Design the body of a prosthetic finger's outer segment, 800 a year. The datum is its hinge axis: y to the back of the finger, z to the tip.

- The inner segment ends in two ears, 12.6 mm over both, on a 3 mm pin at the datum. With the finger straight, each ear has a lobe of 1.3 mm radius at y 3.4, z 5.1, which serves as the stop. From there the joint bends 98°.
- A metal lever, 3 mm wide, turns on the same pin and reaches z 14.5. An M2 screw in its tail, head 3.8 × 2 mm with a 3.4 mm flat, pushes this part toward the palm at z 12.5. A key must reach it from the palm side. A tendon holds the lever, by a 2 mm pin 12 mm long at y −2.6, z 5.9.
- Two 3.2 mm return springs at x ±3.3 hook on a 1 mm pin at y −2.4, z 25.2. Their other ends hook on a pin through the centres of the ears' lobes.
- A fingertip with a socket of 4.4 × 3.9 mm, 3.4 deep, is bonded to the end, about z 27.
- A rubber cover is stretched over everything.

Worst load: 49 N across the tip at z 32, bending it back.

Springs, lever and screw all sit inside a part that tapers from 16 to 11 mm, so I print it in PA12. It lies on its side, which makes the pin holes stand upright and come out round.

Two cheeks, 13 mm apart, straddle the ears with 0.2 mm a side. Their corners are bevelled so as not to cut the cover. The edge at z 6.4 meets the ears' lobes and stops the finger straight.

The load's moment is 49 N × 32 mm = 1.57 N m, which the lever's screw takes as 1.57 N m / 12.5 mm = 126 N. Its head bears on a floor 2 mm thick. The key slot, 3 × 1.9 mm, leaves about 4.2 mm² under the head's flat, so the nylon sees 30 MPa.

The spring pocket is 10.2 mm wide, against 9.8 mm over both springs. A groove of 4.2 mm guides the screw head, and by it the lever, whose tail stands free in the pocket. One of 3.4 mm in the pocket's roof clears the screw's end. A 4 × 3.5 mm spigot locates the fingertip.

The part in build123d (millimetres):

```python
"""Tip link."""

from build123d import *

TIP_EXTRA = {"Long": 5, "Short": 0}
PRINT_PLAY = 0.2
SPRING_PIN = 1
JOINT_PIN = 3
SPRING_END = (-2.4, 25.2)
SPRING_D = 3.2
LEVER_WIDTH = 3
LEVER_TAIL = (-1.3, 1.1, 14.5)
SETTER_Z, SETTER_HEAD, SETTER_LENGTH, SETTER_FLOOR, SETTER_KEY = 12.5, (3.8, 2), 6, -4.4, (3, 1.9)  # the lever's screw, and the slot for its key
CHEEKS, CHEEK_GAP, CHEEK_R, CHEEK_PALM = 16, 13, 3.3, -4.8
TIP_PINS = [(JOINT_PIN + PRINT_PLAY, (0, 0)), (SPRING_PIN + PRINT_PLAY, SPRING_END)]
TIP_LINK_ROWS = [(5, 16, -6.2, 6.7, 3), (7, 16, -6.2, 6.4, 3), (20.5, 12.8, -6.8, 4, 4.6)]  # z, width, palm, back, corner radius
STRAIGHT_STOP, ROOF_START, LINK_MOUTH = 6.4, 9, [(0, 8.4), (-3, 8.4), (-8, 10.5)]
POCKET_WIDTH, POCKET_ROWS = 10.2, [(5, -2, 6.5), (24.6, -4.2, -0.1)]  # z, palm, back; roof and sides clear the springs at every bend
POCKET_END, POCKET_FLOOR = (7.8, -0.3, 3.2), 0.85  # width, palm, back
SPIGOT = (4, 3.5, 3)
TIP_NOSE_ROWS = [(12.8, -7, 22.5, 3.9, 24, 4.8), (11, -8.3, 25.7, 0.3, 28.4, 4)]
UP = (Align.CENTER, Align.CENTER, Align.MIN)


def brick(x0, x1, y0, y1, z0, z1):
    return Solid.make_box(abs(x1 - x0), y1 - y0, z1 - z0, Plane((min(x0, x1), y0, z0)))


def rod(d, start, along, length):
    return Solid.make_cylinder(d / 2, length, Plane(start, z_dir=along))


def finger_section(width, palm, back, palm_r, back_r, less=0):
    with BuildSketch() as section:
        with Locations((0, (palm + back) / 2)):
            Rectangle(width - 2 * less, back - palm - 2 * less)
        fillet(section.vertices().group_by(Axis.Y)[-1], back_r - less)
        fillet(section.vertices().group_by(Axis.Y)[0], palm_r - less)
    return section.face()


def tip_plane(palm, back, size):
    """The plane through a palm and a back point, and half the way between them; a long tip is drawn out toward its end."""
    palm, back = Vector(0, *palm), Vector(0, *back)
    middle, rise = (palm + back) / 2, (back - palm) / 2
    middle += Vector(0, 0, TIP_EXTRA[size] * min(max((middle.Z - TIP_LINK_ROWS[-1][0]) / 10, 0), 1))
    return Plane(middle, (1, 0, 0), Vector(1, 0, 0).cross(rise)), rise.length


def slanted_sections(rows, size, less=0):
    sections = []
    for width, *ends, corner in rows:
        plane, half = tip_plane(ends[:2], ends[2:], size)
        sections.append(plane * finger_section(width, -half, half, corner, corner, less))
    return sections


def tip_link_sections(less=0):
    return [Pos(0, 0, z) * finger_section(width, palm, back, r, r, less) for z, width, palm, back, r in TIP_LINK_ROWS] + slanted_sections(TIP_NOSE_ROWS, "Short", less)


def tip_nose():
    """The face that a fingertip is bonded to."""
    _, *ends, _ = TIP_NOSE_ROWS[-1]
    return tip_plane(ends[:2], ends[2:], "Short")[0]


def spring_pocket():
    sections = [Pos(0, 0, z) * finger_section(POCKET_WIDTH, palm, back, SPRING_D / 2, SPRING_D / 2) for z, palm, back in POCKET_ROWS]
    floor = tip_nose().offset(-POCKET_FLOOR) * finger_section(*POCKET_END, 1.5, 1.5)
    return Solid.make_loft([face.outer_wire() for face in [*sections, floor]], ruled=True)


start, end = TIP_LINK_ROWS[0][0], TIP_LINK_ROWS[-1][0]
with BuildPart() as link:
    with BuildSketch(Plane.YZ):
        Circle(CHEEK_R)
        Polygon((CHEEK_R, 0), (CHEEK_R - 0.3, start), (CHEEK_R - 0.3, start + 1.8), (CHEEK_PALM, start + 1.8), (CHEEK_PALM, start - 1), (-CHEEK_R, 0), align=None)
    extrude(amount=CHEEKS / 2, both=True)
    with BuildSketch() as bevels:  # no corner of a cheek cuts the cover
        Rectangle(CHEEKS, -2 * CHEEK_PALM)
        chamfer(bevels.vertices(), 0.7)
    extrude(amount=end, both=True, mode=Mode.INTERSECT)
    loft(tip_link_sections(), ruled=True)
    with BuildSketch(Plane.YZ):  # the ears' lobes meet its upper edge when the finger is straight
        Polygon((-8, -5), (8, -5), (8, STRAIGHT_STOP), (1, STRAIGHT_STOP), *LINK_MOUTH, align=None)
    extrude(amount=CHEEK_GAP / 2, both=True, mode=Mode.SUBTRACT)
    add(spring_pocket(), mode=Mode.SUBTRACT)
    add(brick(-POCKET_WIDTH / 2, POCKET_WIDTH / 2, 2, 8, 0, ROOF_START), mode=Mode.SUBTRACT)
    head, tail, stop = SETTER_HEAD[0] / 2 + PRINT_PLAY, LEVER_WIDTH / 2 + PRINT_PLAY, LEVER_TAIL[2] + 1.2
    roof = SETTER_FLOOR + SETTER_HEAD[1] + SETTER_LENGTH + 2 * PRINT_PLAY
    add([brick(-head, head, SETTER_FLOOR, 0, 0, stop), brick(-tail, tail, 0, roof, 0, stop)], mode=Mode.SUBTRACT)  # grooves for the screw's head and, in the pocket's roof, for its end
    with BuildSketch(Plane.XZ):
        with Locations((0, SETTER_Z + 0.3)):
            SlotOverall(*SETTER_KEY, rotation=90)
    extrude(amount=8, mode=Mode.SUBTRACT)
    with Locations(tip_nose()):
        Box(*SPIGOT, align=UP)
    chamfer(link.faces().sort_by(Axis.Z)[-1].edges(), 0.4)
    for d, at in TIP_PINS:
        add(rod(d, (-CHEEKS, *at), (1, 0, 0), 2 * CHEEKS), mode=Mode.SUBTRACT)

result = link.part
```
